- Right side wall of a tracked carrier's welded frame; 300 a year, outdoors. Positions are (X forward, Z above ground), mm.
- Covers seat at Z 377, X -372 to 384. A sill lies below Z 132. An electrics box adjoins at X -470 to -372, Z 215 to 355.
- Track drive at (-165, 300): pilot 60, four M8 on 92 at 45°. Two welded ribs beside it take its overhung load.
- Lift bearings: M8 at X -318 and 305, Z 188 and 325.
- Blade pivot at (393, 165): M10 bolt, 5.4 kN rearward, 9 outside the wall. A 6 mm doubler is welded behind.
- Actuator spigots, 14: (370, 327), (-10, 358).
- Breaker box: M4 at (-418, 232) and (-418, 312); cable hole 30 at (-418, 286). Lead grommet: hole 12 at (345, 262).
- Cooling air must enter ahead of the drive.

Nearly everything on this side bolts or welds to the wall, so the holes must lie true to each other. One laser-cut plate gives that without a drilling jig.

The blade pivot sets the steel. It lies 9 mm ahead of the front edge, so the outline grows a round lobe 48 mm across, with 8 mm radii at its roots. The load acts 14 mm from the middle of a 4 mm wall and its 6 mm doubler: 5400 x 14 / (48 x 10² / 6) = 95 MPa. S355 leaves a good margin for blows.

The drive's pilot hole is 60.4 mm and the spigot holes 14.2 mm, so these holes locate the parts that are welded or bolted there. The M4 holes are tapped in the plate.

Air enters through 162 staggered diamond holes, 10 mm square, or about 160 cm². The webs between them are nearly 5 mm wide. The field ends short of the front lift bearing's bolts.

The part in CadQuery (millimetres):

```python
"""Right wall."""

import math
import cadquery as cq


def polar(radius, angle, centre=(0, 0)):
    return centre[0] + radius * math.cos(math.radians(angle)), centre[1] + radius * math.sin(math.radians(angle))


SIDES = (-1, 1)  # right, left
PLATE = 4
CLEAR = {3: 3.4, 4: 4.5, 5: 5.5, 6: 6.6, 8: 9, 10: 11, 12: 13.5}  # clearance holes, ISO 273
WALL_REAR, WALL_FRONT, WALL_LOW, WALL_TOP = -372, 384, 132, 377
TAIL_X = -470
TAIL_LOW = 215
TAIL_TOP = 355
GRILLE_TIP, GRILLE_REAR, GRILLE_PITCH, GRILLE_HOLE, GRILLE_ROWS = (278, 256), -20, 21, 10, 13
TRUNK_HOLE = 30
LEAD_HOLE = 12
LEAD_AT = (345, 262)
PIVOT_LOBE = 48
LOBE_BLEND = 8
DRIVE_AT = (-165, 300)
DRIVE_PCD = 92
DRIVE_PILOT = 60
PIVOT = (393, 165)
SLEEVE_BORE = 10.2
PIVOT_HOLE = SLEEVE_BORE + 0.2
ACTUATOR_SHUT = 265
STROKE = 100
BOSS_SPIGOT = 14
BLADE_BASE = (370, 327)
LIFT_X = (-318, 305)
LIFT_Z = 228
PIVOT_BOLTS_Z = (188, 325)
SWING = 21
LIFT_CRANK_L = STROKE / 2 / math.sin(math.radians(SWING))
DECK_PIN = polar(LIFT_CRANK_L, 90 - SWING, (LIFT_X[1], LIFT_Z))
DECK_BASE = (DECK_PIN[0] - ACTUATOR_SHUT - STROKE, DECK_PIN[1])
BREAKER_AT = (-418, 272)
BREAKER_HOLES = [(0, s * 40) for s in SIDES]
BREAKER_INLET = (BREAKER_AT[0], BREAKER_AT[1] + 14)


def holes(points, d):
    return cq.Workplane("XZ", origin=(0, PLATE, 0)).pushPoints(points).circle(d / 2).extrude(2 * PLATE)


DRIVE_BOLTS = [polar(DRIVE_PCD / 2, 45 + 90 * k) for k in range(4)]


def moved_by(points, by):
    return [(x + by[0], y + by[1]) for x, y in points]


def grille():
    """The staggered diamond holes of a side wall: a field with a pointed front, its lower rear corner cut off at 45°."""
    steps = range(-(GRILLE_ROWS // 2), GRILLE_ROWS // 2 + 1)
    points = [(GRILLE_TIP[0] - (abs(j) / 2 + i) * GRILLE_PITCH, GRILLE_TIP[1] + j * GRILLE_PITCH / 2) for j in steps for i in range(15)]
    return [(x, z) for x, z in points if x - GRILLE_REAR > max(0, GRILLE_TIP[1] - z)]


wall = (
    cq.Workplane("XZ", origin=(0, PLATE / 2, 0))
    .polyline([(TAIL_X, TAIL_LOW), (WALL_REAR, TAIL_LOW), (WALL_REAR, WALL_LOW), (WALL_FRONT, WALL_LOW), (WALL_FRONT, WALL_TOP),
               (WALL_REAR, WALL_TOP), (WALL_REAR, TAIL_TOP), (TAIL_X, TAIL_TOP)])
    .close()
    .extrude(PLATE)
    .moveTo(*PIVOT)
    .circle(PIVOT_LOBE / 2)
    .extrude(PLATE)
    .edges(cq.selectors.BoxSelector((WALL_FRONT - 1, -1, PIVOT[1] - PIVOT_LOBE / 2), (WALL_FRONT + 1, 1, PIVOT[1] + PIVOT_LOBE / 2)))
    .fillet(LOBE_BLEND)
    .cut(holes([DRIVE_AT], DRIVE_PILOT + 0.4))
    .cut(holes(moved_by(DRIVE_BOLTS, DRIVE_AT) + [(x, z) for x in LIFT_X for z in PIVOT_BOLTS_Z], CLEAR[8]))
    .cut(holes([PIVOT], PIVOT_HOLE))
    .cut(holes([LEAD_AT], LEAD_HOLE))
    .cut(holes([BLADE_BASE, DECK_BASE], BOSS_SPIGOT + 0.2))
    .cut(holes(moved_by(BREAKER_HOLES, BREAKER_AT), 4))
    .cut(holes([BREAKER_INLET], TRUNK_HOLE))
)

diamonds = (
    cq.Workplane("XZ", origin=(0, PLATE, 0))
    .pushPoints(grille())
    .polygon(4, GRILLE_HOLE * math.sqrt(2))
    .extrude(2 * PLATE)
)

result = wall.cut(diamonds)
```
